A servo motor's rotor needs an end ring behind its magnets. It closes the magnet row and gives metal to drill away for balancing in the rear plane. It must not carry magnetic flux from one magnet to the next.

Measured rearward from the end of the rotor core:
- The steel shaft has a 19.53 mm seat up to 5 mm; behind that it is 19 mm, and the ring comes on from there.
- The magnets reach 35 mm diameter. A band is wound over them after the ring is on.
- This end of the rotor must pass a 36.6 mm bore.

The rotor weighs about 1.3 kg, turns at 3000 rpm and may reach 125 °C, where the ring must still sit tight. Balance to G2.5, about 10 g mm for the whole rotor. One is needed for each of 20,000 motors a year.

Aluminium 6061-T6 carries no flux, drills cleanly and is cheap to turn from tube, so the ring is bored and parted off in one go.

It grows more than the steel shaft. Over 100 K a 19.5 mm fit loosens by 11 × 10⁻⁶ × 19.5 × 100 = 0.02 mm. I therefore bore it to 19.47 mm, 0.06 mm under the seat, and about 0.04 mm of grip remains when hot. The bore still slides freely over the 19 mm shaft behind the seat.

The outside is 34 mm, just under the magnets, so it covers most of their ends and stays out of the band's way. At 4 mm thick the ring stays on its seat. A hole 4 mm wide and 3 mm deep removes 0.1 g at 13 mm radius, or 1.3 g mm, which is fine enough for the limit.

The face that leads onto the shaft has 0.5 mm chamfers.

CAD program (OpenSCAD, mm):

```openscad
// Balance ring. z = 0 is its rear face; z runs forward, and the chamfered face at z = 4 meets the rotor core.

$fn = 96;

LEAD_IN = 0.5;
TIGHT = 0.03;
REAR_RING_SEAT_D = 19.5;
ROTOR_D = 35;
RING_THICK = 4;

// Half the section of a ring, chamfered at its front edges.
module band(inner_d, outer_d, z0, z1, lead_in) {
    polygon([
        [inner_d / 2, z0],
        [outer_d / 2, z0],
        [outer_d / 2, z1 - lead_in],
        [outer_d / 2 - lead_in, z1],
        [inner_d / 2 + lead_in, z1],
        [inner_d / 2, z1 - lead_in]
    ]);
}

seat_d = REAR_RING_SEAT_D;

rotate_extrude()
    band(seat_d - TIGHT, ROTOR_D - 1, 0, RING_THICK, LEAD_IN);
```
